This piece carries the lamp and the circuit board of an optical encoder round a 42 mm glass disc that spins between 14.6 and 15.6 mm above the mounting face, our datum. It lies in a 60 mm register, with M3 threads on a 53 mm circle from 60° (three), a 3 mm locating hole at (0, 26.5) and a 27 mm hub collar turning in the middle; the board's underside is at 17.1 mm, with three 2.2 mm tapping screws on a 51 mm circle from 0°, two 1.6 mm holes on a 45 mm circle at 150° and 330° and a 6.4 mm notch over each M3 thread for screw and driver, and the lamp, a 4.7 mm can 6.2 mm high with a 5.4 mm flange, shines up through the disc at (0, -18.5), its leads leaving toward -y. The whole must shift by 0.2 mm for alignment before it is tightened, keep dust off the disc and stay true at 100 °C; 30,000 a year.

Lamp and sensor must keep their places when hot, so I mould the holder in PPS with 40 % glass, one piece for base, shroud, posts and lamp tower.

The base is 59.5 mm across and 3 mm thick, and its peg is 2.5 mm. Both have 0.25 mm of play, and the 3.4 mm screw holes allow the 0.2 mm shift.

A shroud 1.6 mm thick stands round the disc, about 0.7 mm clear of it, and keeps out dust. Board posts and tower are blended into it, on 1 mm root fillets, with flat seats cut for the screw heads. Two moulded dowels place the board. The posts are cored from below to keep their walls even.

The lamp goes in from below until its flange stops in the tower, which ends at 13.5 mm, 1.1 mm under the disc. A 4 mm channel leads its wires out. The gate sits on a flat 1 mm inside the rim, so its stub cannot touch the register.

The model, in build123d:

```python
"""Encoder holder. Origin on the mounting face. With the board on its dowels, it is shifted within its play to the best signal, and screwed tight through the board's notches."""

from math import cos, radians, sin, tan
from build123d import *

CORE_DRAFT = 3
LEAD_IN = 0.5
BOARD_T = 1.6
REGISTER_D, HOLDER_PLAY, HOLDER_T, HOLDER_BORE, HOLDER_PCD = 60, 0.5, 3, 28, 53
CLOCK_PEG_D = 2.5
CLOCK_PEG_L = 2
DOWEL_D = 1.5
SHROUD_DRAFT, ROOT_R, HEAD_SEAT_D, GATE_FLAT = 0.7, 1, 5.9, 1
SHROUD_ID, SHROUD_T, POST_PCD, POST_D, POST_HOLE, POST_DEPTH, POST_CORE = 43.4, 1.6, 51, 5.5, 1.8, 6, 2.8
TRACK_R, LAMP_TOWER_D, LAMP_AT, LAMP_TOP, CHANNEL_W, CHANNEL_END = 18.5, 8, 5.5, 13.5, 4, 27
LAMP_D = 4.7
LAMP_FLANGE_D = 5.4
LAMP_FLANGE_T = 0.5
DISC_T = 1
DISC_AT = 14.6
DISC_GAP = 0.6
SENSOR_T = 0.9
BOARD_AT = DISC_AT + DISC_T + DISC_GAP + SENSOR_T
M3_CLEAR = 3.4
BOTTOM = (Align.CENTER, Align.CENTER, Align.MIN)
TOP = (Align.CENTER, Align.CENTER, Align.MAX)


def polar(r, angle):
    return r * cos(radians(angle)), r * sin(radians(angle))


def ring_of(d, count, start=0):
    return [polar(d / 2, start + 360 / count * k) for k in range(count)]


def slope(angle):
    return tan(radians(angle))


HOLDER_ANGLE = 60
HOLDER_SCREWS = ring_of(HOLDER_PCD, 3, HOLDER_ANGLE)
BOARD_SCREWS = ring_of(POST_PCD, 3)
BOARD_DOWELS = ring_of(SHROUD_ID + SHROUD_T, 2, 150)
CLOCK_PEG = (0, HOLDER_PCD / 2)


def drafted(section, height, angle):
    """A section on the XY plane, drawn up to a height with its walls leaning in."""
    bodies = []
    for face in section.faces():
        with BuildPart(mode=Mode.PRIVATE) as body:
            extrude(face, amount=height, dir=(0, 0, 1))
            draft([f for f in body.faces() if abs(f.normal_at().Z) < 0.01], Plane.XY, angle)
        bodies += body.solids()
    return Part() + bodies


def sharp(section):
    """The corners of a section: the vertices at which its outline breaks."""
    ends = [(edge @ t, edge % t) for edge in section.edges() for t in (0, 1)]
    tangents = lambda vertex: [way for at, way in ends if (at - Vector(vertex)).length < 0.001]
    return [v for v in section.vertices() if tangents(v)[0].cross(tangents(v)[-1]).length > 0.01]


GATE_AT = (REGISTER_D - HOLDER_PLAY) / 2 - GATE_FLAT


def lamp_channel():
    """The way of the lamp's leads, under the shroud and its root fillet."""
    with BuildPart(mode=Mode.PRIVATE) as channel:
        with BuildSketch():
            with Locations((0, -(TRACK_R + CHANNEL_END) / 2)):
                SlotCenterToCenter(CHANNEL_END - TRACK_R - 1, CHANNEL_W, rotation=90)
        extrude(amount=HOLDER_T + ROOT_R, taper=CORE_DRAFT)
    return channel.part


inside, rise = SHROUD_ID / 2, BOARD_AT - HOLDER_T
lean = rise * slope(SHROUD_DRAFT)
with BuildPart() as holder:
    with BuildSketch():
        Circle((REGISTER_D - HOLDER_PLAY) / 2)
    extrude(amount=HOLDER_T)
    # dust shroud round the disc, with the posts for the board and the lamp's tower blended into it
    with BuildSketch(mode=Mode.PRIVATE) as shroud:
        Circle(inside + SHROUD_T + lean)
        Circle(inside - lean, mode=Mode.SUBTRACT)
        with Locations(*BOARD_SCREWS):
            Circle(POST_D / 2 + lean)
        with Locations((0, -TRACK_R)):
            Circle(LAMP_TOWER_D / 2 + lean)
        fillet(sharp(shroud), ROOT_R + 0.2)
    add(Pos(0, 0, HOLDER_T) * drafted(shroud.sketch, rise, SHROUD_DRAFT))
    fillet([e for e in holder.edges() if abs(e.center().Z - HOLDER_T) < 0.01 and e.radius < inside + 2 * SHROUD_T], ROOT_R)
    # the tower ends under the disc
    with Locations((0, 0, LAMP_TOP)):
        Cone(inside - (BOARD_AT - LAMP_TOP) * slope(SHROUD_DRAFT), inside, BOARD_AT - LAMP_TOP, align=BOTTOM, mode=Mode.SUBTRACT)
    # the gate lies on a flat, so that its vestige keeps clear of the register
    split(bisect_by=Plane.XZ.offset(-GATE_AT), keep=Keep.TOP)
    chamfer(holder.edges().group_by(Axis.Z)[0], LEAD_IN)
    Hole(HOLDER_BORE / 2)
    with Locations(CLOCK_PEG):
        Cone(CLOCK_PEG_D / 2 - 0.15, CLOCK_PEG_D / 2, CLOCK_PEG_L, align=TOP)
    with Locations(*[(x, y, BOARD_AT) for x, y in BOARD_DOWELS]):
        Cone(DOWEL_D / 2, DOWEL_D / 2 - 0.15, BOARD_T + 0.4, align=BOTTOM)
    with Locations(*[(x, y, BOARD_AT) for x, y in BOARD_SCREWS]):
        Hole(POST_HOLE / 2, POST_DEPTH)
    with Locations(*BOARD_SCREWS):
        Cone(POST_CORE / 2 + lean, POST_CORE / 2, BOARD_AT - POST_DEPTH, align=BOTTOM, mode=Mode.SUBTRACT)
    with Locations((0, -TRACK_R)):
        Cone(LAMP_FLANGE_D / 2 + 0.25, LAMP_FLANGE_D / 2 + 0.1, LAMP_AT + LAMP_FLANGE_T, align=BOTTOM, mode=Mode.SUBTRACT)
        Cone(LAMP_D / 2 + 0.14, LAMP_D / 2, LAMP_TOP, align=BOTTOM, mode=Mode.SUBTRACT)
    add(lamp_channel(), mode=Mode.SUBTRACT)
    # the screws' heads lie on flat seats in the root fillet
    with Locations(*[(x, y, HOLDER_T + ROOT_R) for x, y in HOLDER_SCREWS]):
        CounterBoreHole(M3_CLEAR / 2, HEAD_SEAT_D / 2, ROOT_R)

result = holder.part
```
